Stiffens the lower edge of a drone's long hatch lid, one on each side, and presses on the hatch seal.

Datum: x forward from the firewall, y from the centre line, z up from the floor; mm.
- Lid: formed skin, 1.8 thick, lower edge at z = 568. At z = 573 its outside lies at y = 195, 191, 166 and 116 for x = 1900, 2200, 2450 and 2620.
- Seal: foam strip 7 wide beside the skin, on a ledge at z = 567. It is 3 high when free and should be pressed to 2.2.
- Metal hook: 20 long in x, 3 thick, at x = 2520, 15 inside the lid's outer face. It hangs from this piece and holds the lid's front end.
- The latch sits at x = 1762; stay ahead of it. The lid's front edge is at x = 2622.
- Pull on the hook about 120 N.
- 80 a year.

The seal needs a flat face that follows the lid's curve in plan, and a flat strip of plywood does that. I laser-cut it from 4 mm aircraft plywood and seal it. It lies with its underside at z = 569.2, which presses the foam from 3 to 2.2 mm.

The strip runs from x = 1765 to 2585, between the latch and the lid's front edge. It is 20 mm wide: the seal takes the outer 8 mm, the hook's slot lies inside that, and about 3 mm of wood remains beyond the slot at its narrowest. The slot is 20.2 x 3.2 mm, a close fit for gluing the hook.

The lid leans inwards as it rises, while the laser cuts square. The outline is therefore taken at the upper face, where the lid is narrower, and glue fills the small wedge below. One drawing serves both sides, turned over.

CAD program (CadQuery, mm):

```python
"""Main hatch rail, left side. x and y run from the firewall and the centre line; z = 0 is the middle of the plywood, 571.2 above the floor."""

import math
import cadquery as cq

FUSELAGE_WALL = 1.8
BOND = 0.18  # glue line between shells, and round what is bonded into them
NOSE_X = 2826
FUSELAGE = [
    (-20, 76, 396, 548, 2.0, 2.0), (300, 105, 381, 586, 2.1, 2.3), (700, 142, 368, 633, 2.2, 2.8), (1100, 171, 362, 676, 2.3, 3.2),
    (1500, 190, 361, 707, 2.3, 3.2), (1900, 198, 363, 723, 2.3, 3.2), (2200, 195, 367, 712, 2.3, 3.2), (2450, 177, 373, 671, 2.2, 3.0),
    (2620, 146, 387, 619, 2.1, 2.7), (2730, 103, 409, 565, 2.1, 2.4), (2795, 55, 441, 517, 2.0, 2.2), (NOSE_X, 0, 478, 478, 2.0, 2.0),
]
WIDEST = 0.46  # of a section's height
SEAM_DRAFT = 1.5  # degrees, where two half shells meet

SILL = 567  # top of the coaming
RAIL = (1765, 2585)  # from x to x
WIDTH = 20  # of the rail
TONGUE_X = 2520
SEAL_FITTED = 2.2
THIN_PLY = 4
PLATE = 3


def blend(rows, at):
    """The row at `at`, on curves through the rows that never overshoot. Between two rows that lie far apart the curves are straight."""
    steps = [b[0] - a[0] for a, b in zip(rows, rows[1:])]
    k = min(max(sum(r[0] <= at for r in rows) - 1, 0), len(steps) - 1)

    def rate(i, c):
        return (rows[i + 1][c] - rows[i][c]) / steps[i]

    def slope(i, c):
        if i in (0, len(steps)):
            return rate(min(i, len(steps) - 1), c)
        p, q, g, h = rate(i - 1, c), rate(i, c), steps[i - 1], steps[i]
        if max(g / h, h / g) > 8:
            return p if g > h else q
        return 3 * (g + h) / ((2 * h + g) / p + (h + 2 * g) / q) if p * q > 0 else 0

    t, h = (at - rows[k][0]) / steps[k], steps[k]
    return [(1 + 2 * t) * (1 - t) ** 2 * rows[k][c] + t * t * (3 - 2 * t) * rows[k + 1][c] + t * (1 - t) * h * ((1 - t) * slope(k, c) - t * slope(k + 1, c)) for c in range(1, len(rows[0]))]


def spaced(a, b, count):
    return [a + (b - a) * k / count for k in range(count + 1)]


def sunk(surface, s, u, wall):
    """The point (s, u) of a surface, moved in by the wall along its normal."""
    e = 1e-4
    along_u = surface(s, u + e) - surface(s, u - e)
    along_s = surface(s + e, u) - surface(s - e, u)
    return surface(s, u) - along_u.cross(along_s).normalized() * wall


def station(x, ends):
    """x as an angle that runs from one rounded end to the other."""
    return math.acos(1 - 2 * (x - ends[0]) / (ends[1] - ends[0]))


def hull(rows, ends, wall, count, start):
    """The room inside a body along x through rounded sections, from `start` on."""
    table = [(station(r[0], ends), *r[1:]) for r in rows]

    def surface(s, u):
        half, low, high, above, below = blend(table, s)
        c, n = math.cos(u), math.sin(u)
        power, mid = above if n > 0 else below, low + WIDEST * (high - low)
        r = (abs(c) ** power + abs(n) ** power) ** (-1 / power)
        height = (high - mid if n > 0 else mid - low) - math.tan(math.radians(SEAM_DRAFT)) * half * abs(c) * n ** 8
        return cq.Vector(ends[0] + (ends[1] - ends[0]) * (1 - math.cos(s)) / 2, half * r * c, mid + height * r * n)

    stations = spaced(station(start, ends), math.pi - 0.02, count)
    angles = spaced(-math.pi / 2, math.pi / 2, 18)
    wires = []
    for s in stations:
        left = [sunk(surface, s, u, wall) for u in angles]
        if s in (stations[0], stations[-1]):
            left = [cq.Vector(left[5].x, p.y, p.z) for p in left]
        left[0] = cq.Vector(left[0].x, 0, left[0].z)
        left[-1] = cq.Vector(left[-1].x, 0, left[-1].z)
        right = [cq.Vector(p.x, -p.y, p.z) for p in left[::-1]]
        wires.append(cq.Wire.assembleEdges([cq.Edge.makeSpline(half, parameters=angles) for half in (left, right)]))
    return cq.Solid.makeLoft(wires)


def fuselage_room():
    return hull(FUSELAGE, (-NOSE_X, NOSE_X), FUSELAGE_WALL + BOND, 40, start=-15)


def fuselage_row(x):
    ends = (-NOSE_X, NOSE_X)
    return blend([(station(r[0], ends), *r[1:]) for r in FUSELAGE], station(x, ends))


def flank(x, z):
    """The point of the fuselage's left side at x and z."""
    half, low, high, above, below = fuselage_row(x)
    mid = low + WIDEST * (high - low)
    power, end = (above, high) if z > mid else (below, low)
    return cq.Vector(x, half * (1 - ((z - mid) / (end - mid)) ** power) ** (1 / power), z)


def inside(room, top, x0, x1, y0, y1=3000):
    """The outline that a room leaves for a level plate at the height `top`."""
    window = cq.Workplane("XY", origin=((x0 + x1) / 2, (y0 + y1) / 2, top)).rect(x1 - x0, y1 - y0).val()
    section = cq.Face.makeFromWires(window).intersect(room).clean()
    return max(section.Faces(), key=lambda f: f.Area())


def rail_strip(span, top, width, thickness):
    """A strip that follows the fuselage's left side at the height `top`."""
    outline = inside(fuselage_room(), top, span[0] - 1, span[1] + 1, -100)
    outline = outline.moved(cq.Location(cq.Vector(0, 0, -top - thickness / 2)))
    whole = cq.Workplane(obj=cq.Solid.extrudeLinear(outline, cq.Vector(0, 0, thickness)))
    ends = cq.Workplane("XY", origin=(sum(span) / 2, 150, 0)).box(span[1] - span[0], 280, 2 * thickness)
    return whole.cut(whole.translate((0, -width, 0))).intersect(ends)


rail = rail_strip(RAIL, SILL + SEAL_FITTED + THIN_PLY, WIDTH, THIN_PLY)
tongue_y = flank(TONGUE_X, SILL + 6).y - 15
slot = cq.Workplane("XY", origin=(TONGUE_X, tongue_y, 0)).box(20.2, PLATE + 0.2, 2 * THIN_PLY)

result = rail.cut(slot)
```
